Please design the floor pan that ties together the four feet of one battery column. Datum: x from the middle, y back from the front face, z up from the underside. Four steel corner castings, 22 mm high and chamfered 3 mm round the underside, are welded inside it. Their outer faces lie at x = ±257 and at y = 3 and 737, and nothing of the pan may rise above their tops, because the first module stands there. M16 feet screw into the castings from below at x = ±218, y = 51 and 689.

The column weighs up to 610 kg, about 1.5 kN a corner, and each post stands 38 mm diagonally outward of its foot. The posts are 40 mm square tubes with 2.5 mm walls, and their outer faces lie at x = ±260 and at y = 0 and 740. Earth leads land on M6 screws at z = 12: one in the middle of the front, two at the rear at x = ±150. Columns repeat every 530.5 mm. Dry indoor room; 8,000 a year.

The castings carry the weight straight to the feet, so the pan's work is to hold four corners in place and resist the twist from the offset posts: 1.5 kN × 38 mm = 57 N·m each. A 3 mm S235 floor with all four edges turned up does that. The castings' outer faces then give 520 × 740 mm outside, which leaves 10.5 mm to the next column. The edges rise to 24 mm, 1 mm below the tops of the castings on the 3 mm floor. Level edges would leave nothing for the bends, whose height can vary by up to 0.5 mm: the posts' outer walls stand over the edges, and a high edge would lift them off the castings. The powder coat adds about 0.1 mm, and a thin floor sets the castings up to 0.2 mm lower, so at worst the edges still end 0.2 mm below them.

At 8,000 a year a blanking die pays, followed by press bends. Front and rear flanges run the full width and cover the ends of the side flanges, so the corners are closed except for a small relief at the bends. The foot holes are 19 mm, so an M16 stem passes freely and only the casting's thread guides it. The earth points are tapped M6 straight into the wall and stay free of the powder coat.

CAD program (CadQuery, mm):

```python
"""Base pan."""

import cadquery as cq

FRAME_W = 520
FRAME_D = 740
BASE_H = 24  # 1 below the castings' tops, so that a high bend lifts no post
BASE_T = 3
FOOT_IN = (42, 51)  # from the base's sides, and from its ends
FOOT_PITCH = (FRAME_W - 2 * FOOT_IN[0], FRAME_D - 2 * FOOT_IN[1])
FOOT_HOLE = 19
EARTH_Z = 12
EARTH_X = 150

EARTH_POINTS = [(0, 0), (-EARTH_X, FRAME_D), (EARTH_X, FRAME_D)]

t, bend = BASE_T, 2 * BASE_T
middle = (0, FRAME_D / 2, 0)


def channel(width, length):
    """A bent U of sheet along y, open at the top and at both ends."""
    outer = (
        cq.Workplane("XY")
        .box(width, length, BASE_H, centered=(True, True, False))
        .edges("|Y and <Z")
        .fillet(bend)
    )
    inner = (
        cq.Workplane("XY", origin=(0, 0, t))
        .box(width - 2 * t, length, BASE_H - t, centered=(True, True, False))
        .edges("|Y and <Z")
        .fillet(bend - t)
    )
    return outer.cut(inner)


pan = (
    channel(FRAME_W, FRAME_D - 2 * bend)
    .union(channel(FRAME_D, FRAME_W - 2 * bend).rotate((0, 0, 0), (0, 0, 1), 90))
    .translate(middle)
)

# the flanges close the corners
flange_z = bend + 0.5
flanges = cq.Workplane("XY", origin=(0, FRAME_D / 2, flange_z))
ends = flanges.rarray(1, FRAME_D - t, 1, 2).box(
    FRAME_W, t, BASE_H - flange_z, centered=(True, True, False)
)
sides = flanges.rarray(FRAME_W - t, 1, 2, 1).box(
    t, FRAME_D - 2 * (t + 0.3), BASE_H - flange_z, centered=(True, True, False)
)
pan = pan.union(ends).union(sides)

for x, y in EARTH_POINTS:  # tapped M6
    pan = pan.cut(
        cq.Workplane("XZ", origin=(x, y, EARTH_Z)).circle(6 / 2).extrude(2 * t, both=True)
    )

pan = pan.cut(
    cq.Workplane("XY", origin=middle)
    .rarray(*FOOT_PITCH, 2, 2)
    .circle(FOOT_HOLE / 2)
    .extrude(t, both=True)
)

result = pan
```
